A stainless trough, open downward, presses a cable into its trench. It twists too easily, and its ram has nothing to pull on. Please design the piece that cures both. One a year.

Distances run along the trough from its pivot; heights are from the face on which the cable runs. The side plates are 8 thick and 123 apart, and stand up to 110 high. The trough's roof, 8 thick, starts at 150, runs straight to 1250 and then curves up to a radius of 1,500. The ram's lug is 20 thick and stands on the centreline from 635 to 880, with its foot at height 100 and its pin at 185.

The ram pulls with 28 kN, nearly along the trough. Everything is welded 316. Mud must be able to wash out.

A flat plate between the side plates closes the straight part into a box, and a box resists twist. It is 123 wide, laser-cut from 316, with its top at height 100 to meet the lug. The side plates stand 10 above it, which gives a corner for the fillet welds.

The pin is 85 above the plate, so the pull tips the lug with 28 x 0.085 = 2.4 kNm. As a couple about 160 apart, that is 15 kN at each end of the lug. The two ends load the plate in opposite directions, so each has only its own half of the lug, a strip some 120 long. That bends the plate to 15,000 x 123 / 8 / (120 x 10² / 6) = 115 MPa at 10 thick. The steel yields at about 200.

It runs from 150, where the roof starts, to 1200. That is 50 short of the bend, so the plate needs no rolling. Both ends of the box stay open, and mud washes out.

The part in CadQuery (millimetres):

```python
"""Depressor back. x runs along the trough from its pivot; z = 0 is the plate's underside, at height 90."""

import cadquery as cq

BUSH_FLANGE = 5
BOSS_L = 112
TURRET_GAP = BOSS_L + 2 * BUSH_FLANGE + 1
TROUGH_START = 150
TROUGH_W = TURRET_GAP
BACK_END = 1200
BACK_T = 10


def make_depressor_back():
    return (
        cq.Workplane("XY", origin=(TROUGH_START, 0, 0))
        .box(BACK_END - TROUGH_START, TROUGH_W, BACK_T, centered=(False, True, False))
    )


result = make_depressor_back()
```
